- Seals the rear cover of a servo motor against water jets. The cover comes off for service.
- The faces stand 1 mm apart, held by four solid pads 9 mm across at radius 55.3, at 53° and every 90° on.
- Cover's land: 112 mm across, plus a flap 39 wide that reaches 71.8 above the axis.
- Behind the flap the housing has a lead opening, 32.4 mm wide and reaching 69.2 above the axis, that needs closing; no lead passes through the joint.
- Housing: a 75 mm spigot in the middle and a 3 mm dowel at radius 48, 218°. Three countersunk screw heads, 11.2 mm across, lie flush in its face at radius 46.5, at 38° and every 120° on.
- Both faces are machined die-cast aluminium. Up to about 100 °C.
- 20,000 a year.

Four screws a long way apart cannot press a solid rubber sheet evenly, least of all out on the flap. Closed-cell silicone sponge needs little force and stands the heat. At 1.5 mm thick it is squeezed by a third in the 1 mm gap, which takes up small unevenness of the two faces.

The outline follows the cover's land. Across the flap the sheet is left whole, so it also covers the lead opening. The seal is narrowest there: 2.6 mm above the opening and a little over 3 mm beside it. The sheet also runs whole over the three countersunk heads, with 3.9 mm left outside them.

Round the pads it is cut 0.5 mm clear, so that no foam gets under them and holds the screws off. The spigot and the dowel have the same 0.5 mm. At the pads more than 12 mm of width still remains inside the screws.

A steel-rule die cuts the shape from sheet in one stroke.

The model, in CadQuery:

```python
"""Cover gasket."""

from math import cos, hypot, radians, sin
import cadquery as cq

FOAM_T = 1.5
DOWEL_D = 3
COVER_SCREW_R = 55.3
COVER_SCREW_ANGLE = 53
PEG_R = 48
PEG_ANGLE = 218
COVER_SPIGOT_D = 75
COVER_RIM_R = 56
EAR_PAD_R = 4.5
FLAP_W, FLAP_TOP = 39, 71.8  # covers the housing's lead opening


def polar(r, angle):
    return r * cos(radians(angle)), r * sin(radians(angle))


def on_rim(edge):
    c = edge.Center()
    return abs(hypot(c.x, c.y) - COVER_RIM_R) < 0.01 and abs(c.y) > 1


PEG_AT = polar(PEG_R, PEG_ANGLE)

w, root = FLAP_W / 2, COVER_RIM_R - 8
flap = (
    cq.Workplane("XY")
    .polyline([(-w - 1, root), (w + 1, root), (w, FLAP_TOP), (-w, FLAP_TOP)])
    .close()
    .extrude(FOAM_T)
    .edges("|Z").edges(">Y")
    .fillet(2.5)
)

ears = (
    cq.Workplane("XY")
    .polarArray(COVER_SCREW_R, COVER_SCREW_ANGLE, 360, 4)
    .circle(EAR_PAD_R + 0.5)
    .extrude(FOAM_T)
)

spigot = cq.Workplane("XY").circle(COVER_SPIGOT_D / 2 + 0.5).extrude(FOAM_T)
peg = cq.Workplane("XY").center(*PEG_AT).circle(DOWEL_D / 2 + 0.5).extrude(FOAM_T)

result = (
    cq.Workplane("XY")
    .circle(COVER_RIM_R)
    .extrude(FOAM_T)
    .union(flap)
    .cut(ears)
    .edges("|Z")
    .filter(on_rim)
    .fillet(0.8)
    .cut(spigot)
    .cut(peg)
)
```
